Please design the outer body of an automatic free wheel hub for a pickup. It carries 1,200 Nm from a sliding clutch ring to the wheel hub and keeps out water, mud and salt.

Depths in the body run outboard from the mounting face.
- Wheel hub: six M10 x 60 socket screws (heads 16 x 10 mm) on a 90 mm circle, 11 mm into the hub; register 75 mm, 4 mm deep, with an O-ring in the hub that seals round the body's spigot.
- Clutch ring: 63 mm, with 15 keys 5.7 mm wide, 69 mm across, on a 20° pitch. Retainer arms, 5.2 mm wide and out to 34 mm radius, fill the other three places. Locked, the ring lies at 28.7 to 44.7 mm; free, 6 mm nearer the face. Claws reach 46.2 mm.
- Retainer ears: 69.6 mm across, at 14 to 21.5 mm; 70 mm-bore snap ring from 13.4 mm towards the face.
- Bearing 32 x 7 mm, outboard face at 58.5 mm, with snap ring.

Room: 120 mm diameter, 70 mm deep. Bright outside, −30 to +80 °C. 30,000 a year.

The load, the wet and the bright finish point to one closed casting in A356-T6, chrome plated. The bolt lobes are thick, so it is gravity die cast, with draft on the cast walls, then turned and broached.

Six lobes, 108 mm across, surround the bolts. They are 50 mm high with a 1 mm deep spot face, which leaves the 49 mm grip that the screws need. Scallops between them save metal.

Eighteen grooves 6 mm wide take the ring's keys and the retainer's arms. With the ring locked, 13.8 mm of spline bears: 1,200,000 / (15 x 2.1 x 13.8 x 33) = 84 MPa. The far end is closed, so the broach runs out into a 3 mm undercut.

A 40 mm boss on the 4 mm floor holds the bearing. Its seat is 0.024 mm tight, because aluminium grows away from the steel ring when hot. The floor is relieved under the inner ring, which must turn freely. The spigot is 2.5 mm high, so it cannot bottom in the register.

CAD program (FreeCAD, mm):

```python
"""Housing, standing on its closed outboard end at Z = 0; a depth in the brief is FACE_Z less Z."""

from math import cos, radians, sin, tan
import FreeCAD as App
import Part
from FreeCAD import Vector

FACE_Z, LOBE_D, LOBE_H, LOBE_DRAFT, LOBE_EDGE, RIM_CHAMFER = 63, 108, 50, 1, 1, 0.4
BOLTS, BOLT_CIRCLE = 6, 90
BOLT_HOLE, SPOT_D, SPOT_H, SINK_D = 10.5, 17, 1, 11.2  # for M10: close clearance, spot face, room for the fillet under the head
SCALLOP_R, SCALLOP_W, SCALLOP_FLANK, SCALLOP_FILLET, SCALLOP_DRAFT = 41.4, 21, 41, 15, 3.5
SPIGOT_D, SPIGOT_H, SPIGOT_CHAMFER, BORE_D = 75, 2.5, 0.7, 71
CAP_ROOT_D, CAP_END_D, CAP_EDGE, HEAD_ROOM_D, FLOOR_T, FLOOR_FILLET = 80, 78, 1.5, 17.5, 4, 2  # closed end
GUIDE_D, GUIDE_TOP, WELL_D, CORE_DRAFT = 70, 55, 60, 2  # turned bore, and the cast well under it
GROOVES, GROOVE_W, GROOVE_D, RIB_D = 18, 6, 69.5, 64  # broached splines with parallel flanks
SPLINE_TOP, SPLINE_LEAD, SPLINE_END, RUN_OUT = 37, 2, 20.5, 3  # the broach runs out in an undercut
BOSS_D, BOSS_TOP, BOSS_DRAFT, BEARING_Z, BEARING_RELIEF_D = 40, 14, 5, 4.5, 27
SEAT_GRIP = 0.024  # P7 bearing seat, which in aluminium stays tight to 95 C
BEARING_D = 32
BEARING_W = 7
LOCK_GROOVE_D = 32.8
LOCK_T = 1.2
RING_GROOVE_D = 71.5
RING_T = 1.5
GROOVE_PLAY = 0.1
LEAD_IN = 0.4
CAM_Z = 49
RUN_PLAY = 0.3
LOBE_Z, SPIGOT_TOP, LOCK_Z = FACE_Z - LOBE_H, FACE_Z + SPIGOT_H, BEARING_Z + BEARING_W
UNDERCUT_Z = SPLINE_END - RUN_OUT
WELL_TOP = UNDERCUT_Z - SPLINE_LEAD
RING_Z = CAM_Z + 2 * RUN_PLAY
Z_AXIS = Vector(0, 0, 1)


def slope(angle):
    return tan(radians(angle))


def turned(points, seam=0):
    """Solid of revolution about Z from (radius, z) points, with its seam at the given angle."""
    outline = Part.makePolygon([Vector(r, 0, z) for r, z in points + points[:1]])
    return Part.Face(outline).revolve(Vector(), Z_AXIS, 360).rotated(Vector(), Z_AXIS, seam)


def polar(tool, count, start=0):
    """Copies of the tool, evenly spaced about Z."""
    return [tool.rotated(Vector(), Z_AXIS, start + i * 360 / count) for i in range(count)]


def at_bolts(tool):
    """The tool, made on the Z axis, at every bolt."""
    return polar(tool.translated(Vector(BOLT_CIRCLE / 2, 0, 0)), BOLTS)


def round_bottom(solid, radius):
    """The solid with all edges of its lowest face rounded."""
    bottom = min(solid.Faces, key=lambda face: face.CenterOfMass.z)
    return solid.makeFillet(radius, bottom.Edges)


def scallop_outline(z, inset):
    """Closed outline of a scallop on the X axis, moved inwards by the inset."""
    reach = 16
    radius = SCALLOP_FILLET - inset
    centre_x = SCALLOP_R + SCALLOP_FILLET
    centre_y = SCALLOP_W / 2 - SCALLOP_FILLET * slope(SCALLOP_FLANK / 2)

    def on_fillet(side, angle):
        a = radians(angle)
        return Vector(centre_x - radius * cos(a), side * (centre_y + radius * sin(a)), z)

    right = [on_fillet(-1, a) for a in (SCALLOP_FLANK, SCALLOP_FLANK / 2, 0)]
    left = [on_fillet(1, a) for a in (0, SCALLOP_FLANK / 2, SCALLOP_FLANK)]
    end_x = SCALLOP_R + reach - inset
    flare = left[2].y + (end_x - left[2].x) / slope(SCALLOP_FLANK)
    end_left, end_right = Vector(end_x, flare, z), Vector(end_x, -flare, z)
    curves = [
        Part.Arc(*right),
        Part.LineSegment(right[2], left[0]),
        Part.Arc(*left),
        Part.LineSegment(left[2], end_left),
        Part.LineSegment(end_left, end_right),
        Part.LineSegment(end_right, right[0]),
    ]
    return Part.Wire([curve.toShape() for curve in curves])


def housing_outside():
    """Lobed body and closed end, as the die forms them."""
    # the seam lies in a scallop, clear of the lobes
    body = turned([
        (0, LOBE_Z),
        (LOBE_D / 2 - LOBE_H * slope(LOBE_DRAFT), LOBE_Z),
        (LOBE_D / 2 - RIM_CHAMFER * slope(LOBE_DRAFT), FACE_Z - RIM_CHAMFER),
        (LOBE_D / 2 - RIM_CHAMFER, FACE_Z),
        (0, FACE_Z),
    ], 180 / BOLTS)

    height = LOBE_H + 1
    cutter = Part.makeLoft([
        scallop_outline(LOBE_Z, 0),
        scallop_outline(LOBE_Z + height, height * slope(SCALLOP_DRAFT)),
    ], True, True)
    for scallop in polar(cutter, BOLTS, 180 / BOLTS):
        body = body.cut(scallop)
    body = round_bottom(body, LOBE_EDGE)

    cap = Part.makeCone(CAP_END_D / 2, CAP_ROOT_D / 2, LOBE_Z)
    head_room = Part.makeCone(HEAD_ROOM_D / 2 + LOBE_Z * slope(LOBE_DRAFT), HEAD_ROOM_D / 2, LOBE_Z)
    for room in at_bolts(head_room):
        cap = cap.cut(room)
    return body.fuse(round_bottom(cap, CAP_EDGE))


def housing_well():
    """The room round the bearing boss, as the core forms it."""
    well = turned([
        (0, BOSS_TOP),
        (BOSS_D / 2, BOSS_TOP),
        (BOSS_D / 2 + (BOSS_TOP - FLOOR_T) * slope(BOSS_DRAFT), FLOOR_T),
        (WELL_D / 2 - (WELL_TOP - FLOOR_T) * slope(CORE_DRAFT), FLOOR_T),
        (WELL_D / 2 + (SPLINE_TOP - WELL_TOP) * slope(CORE_DRAFT), SPLINE_TOP),
        (0, SPLINE_TOP),
    ])
    return round_bottom(well, FLOOR_FILLET)


spigot = turned([
    (0, FACE_Z),
    (SPIGOT_D / 2, FACE_Z),
    (SPIGOT_D / 2, SPIGOT_TOP - SPIGOT_CHAMFER),
    (SPIGOT_D / 2 - SPIGOT_CHAMFER, SPIGOT_TOP),
    (0, SPIGOT_TOP),
])
housing = housing_outside().fuse(spigot).cut(housing_well())

# the seam lies in a groove, clear of the ribs
bore = turned([
    (0, WELL_TOP),
    (GUIDE_D / 2 - SPLINE_LEAD, WELL_TOP),
    (GUIDE_D / 2, UNDERCUT_Z),
    (GUIDE_D / 2, SPLINE_END),
    (RIB_D / 2, SPLINE_END),
    (RIB_D / 2, SPLINE_TOP),
    (GUIDE_D / 2, SPLINE_TOP + SPLINE_LEAD),
    (GUIDE_D / 2, GUIDE_TOP),
    (BORE_D / 2, SPIGOT_TOP),
    (0, SPIGOT_TOP),
], 180 / GROOVES)
# the grooves start inside the ribs' bore
groove = Part.makeBox(
    (GROOVE_D - WELL_D) / 2, GROOVE_W, GUIDE_TOP - SPLINE_END,
    Vector(WELL_D / 2, -GROOVE_W / 2, SPLINE_END),
)
housing = housing.cut(bore).cut(polar(groove, GROOVES, 180 / GROOVES))

seat_r = (BEARING_D - SEAT_GRIP) / 2
bearing_seat = turned([
    (0, FLOOR_T),
    (BEARING_RELIEF_D / 2, FLOOR_T),
    (BEARING_RELIEF_D / 2, BEARING_Z),
    (seat_r, BEARING_Z),
    (seat_r, BOSS_TOP - LEAD_IN),
    (seat_r + LEAD_IN, BOSS_TOP),
    (0, BOSS_TOP),
])
housing = housing.cut(bearing_seat)

for z, d, thickness in (RING_Z, RING_GROOVE_D, RING_T), (LOCK_Z, LOCK_GROOVE_D, LOCK_T):
    housing = housing.cut(Part.makeCylinder(d / 2, thickness + GROOVE_PLAY, Vector(0, 0, z)))

bolt_hole = turned([
    (0, LOBE_Z),
    (SPOT_D / 2, LOBE_Z),
    (SPOT_D / 2, LOBE_Z + SPOT_H),
    (SINK_D / 2, LOBE_Z + SPOT_H),
    (BOLT_HOLE / 2, LOBE_Z + SPOT_H + (SINK_D - BOLT_HOLE) / 2),
    (BOLT_HOLE / 2, FACE_Z),
    (0, FACE_Z),
])
housing = housing.cut(at_bolts(bolt_hole))

result = housing
Part.show(result)
```
